- Holds a gear on the end of a pump's crankshaft, under one central M16 bolt.
- Datum: the gear's end face. The face is 63 mm across inside its edge chamfer. The 40 mm bore opens to 44 mm at the face, and the crankshaft ends just below it.
- Bolt: hexagon head 24 mm across flats, 40 mm long under the head, tightened to 70 Nm, about 22 kN. It needs at least 1.5 diameters of thread in the shaft.
- Gear thrust of 2.4 kN, reversing with the direction of rotation.
- Gear oil up to 118 °C.
- Free space beyond the face: 90 mm across and 30 mm deep, bolt head included.
- 3,000 needed each year.

This washer is a small plate in bending: the bolt head presses near the middle and the gear's face supports it outside the 44 mm opening. At 62 mm across it covers nearly all of that face without overhanging it.

Thickness follows from the bolt. The load moves outwards by about 16 mm, so the moment across a diameter is 22,000 × 16 / π = 112,000 Nmm. A section 44.4 mm wide and 8 mm thick takes that at about 235 MPa; at 6 mm it would be near 420 MPa. I choose 8 mm of C45, hardened and tempered. About 32 mm of bolt is left for the shaft, two diameters.

It is turned from bar and blackened. The hole is 17.6 mm, to clear the M16 bolt. All edges have a 0.5 mm chamfer, and both faces are flat, so it fits either way round.

CAD program (FreeCAD, mm):

```python
"""Retaining washer."""

import FreeCAD as App
import Part
from FreeCAD import Vector

RETAINER_D, RETAINER_HOLE, RETAINER_T, RETAINER_CHAMFER = 62, 17.6, 8, 0.5

washer = Part.makeCylinder(RETAINER_D / 2, RETAINER_T).cut(
    Part.makeCylinder(RETAINER_HOLE / 2, RETAINER_T)
)
rims = [e for e in washer.Edges if isinstance(e.Curve, Part.Circle)]
result = washer.makeChamfer(RETAINER_CHAMFER, rims)

Part.show(result)
```
